- The part closes the battery hatch on top of a drone's round body and is opened at every battery change.
- Datum: body axis, z = 0 at the arm stubs, nose toward -y.
- It carries on the body's outer surface flush: a sphere of radius 205 mm centred at z = -85.4. The seam is at z = 51.6.
- Under it stand two packs, together 152 x 195 mm, tops at z = 64.
- A separate ring inside its edge presses on the seal and carries the hinge and the threads for the latch catch. Leave a plain inner face for it.
- A latch catch sits at the nose on two M2.5 screws at x = ±5.3, y = -142.7, z = 61.9.
- Outdoors, in dew and light rain; visible, and painted white.
- 60 a year.

The surface is given, so what remains is how to make a thin, light cap 305 mm across and 68 mm high. ABS sheet, vacuum formed over one tool, does it. The cap is shallow and has no undercut, so it lifts straight off, and 60 a year is comfortable for a simple former.

I make the wall 1.6 mm. The cap then weighs about 150 g; at 2 mm it would be some 35 g more. The ring bonded inside stiffens the edge, where hands and latch pull, so the dome itself can stay thin.

Inside, the dome is at z = 77 over the packs' outer corners, which leaves 13 mm.

The trimmed outer edge has a 0.4 mm chamfer. The only holes are two of 2.8 mm for the catch, drilled in a jig square to the skin. The screws' threads are in the ring behind, not in this thin wall.

The part in FreeCAD (millimetres):

```python
"""Lid."""

import FreeCAD as App
import Part
from FreeCAD import Vector

WALL = 2
CROWN_Z = 119.6
DOME_R = 205
RIM_Z = 51
SEAM_GAP = 0.6
LID_Z = RIM_Z + SEAM_GAP
LID_WALL = 1.6
LID_EDGE = 0.4
CATCH_ANGLE = 45.5
FITTING_GAP = 0.03
CATCH_HOLES = [(5, -5.3), (5, 5.3)]
LOCK_HOLE = 2.8

DOME_CENTRE = Vector(0, 0, CROWN_Z - DOME_R)


def pad_frame(centre, radius, slope):
    """On the nose: z stands out of the skin, x runs up the slope."""
    turn = App.Rotation(Vector(1, 0, 0), slope) * App.Rotation(Vector(0, 0, 1), 90)
    normal = turn.multVec(Vector(0, 0, 1))
    return App.Placement(centre + normal * (radius + FITTING_GAP), turn)


CATCH = pad_frame(DOME_CENTRE, DOME_R, CATCH_ANGLE)

# The lid lies wholly within the spherical dome
skin = Part.makeSphere(DOME_R, DOME_CENTRE)
room = Part.makeSphere(DOME_R - LID_WALL, DOME_CENTRE)
above = Part.makeBox(2 * DOME_R, 2 * DOME_R, DOME_R, Vector(-DOME_R, -DOME_R, LID_Z))
lid = skin.common(above).cut(room)

# The outer rim is the longest edge
rim = max(lid.Edges, key=lambda e: e.Length)
lid = lid.makeChamfer(LID_EDGE, [rim])

axis = CATCH.Rotation.multVec(Vector(0, 0, 1))
for x, y in CATCH_HOLES:
    base = CATCH.multVec(Vector(x, y, -2 * WALL))
    lid = lid.cut(Part.makeCylinder(LOCK_HOLE / 2, 4 * WALL, base, axis))

result = lid
Part.show(result)
```
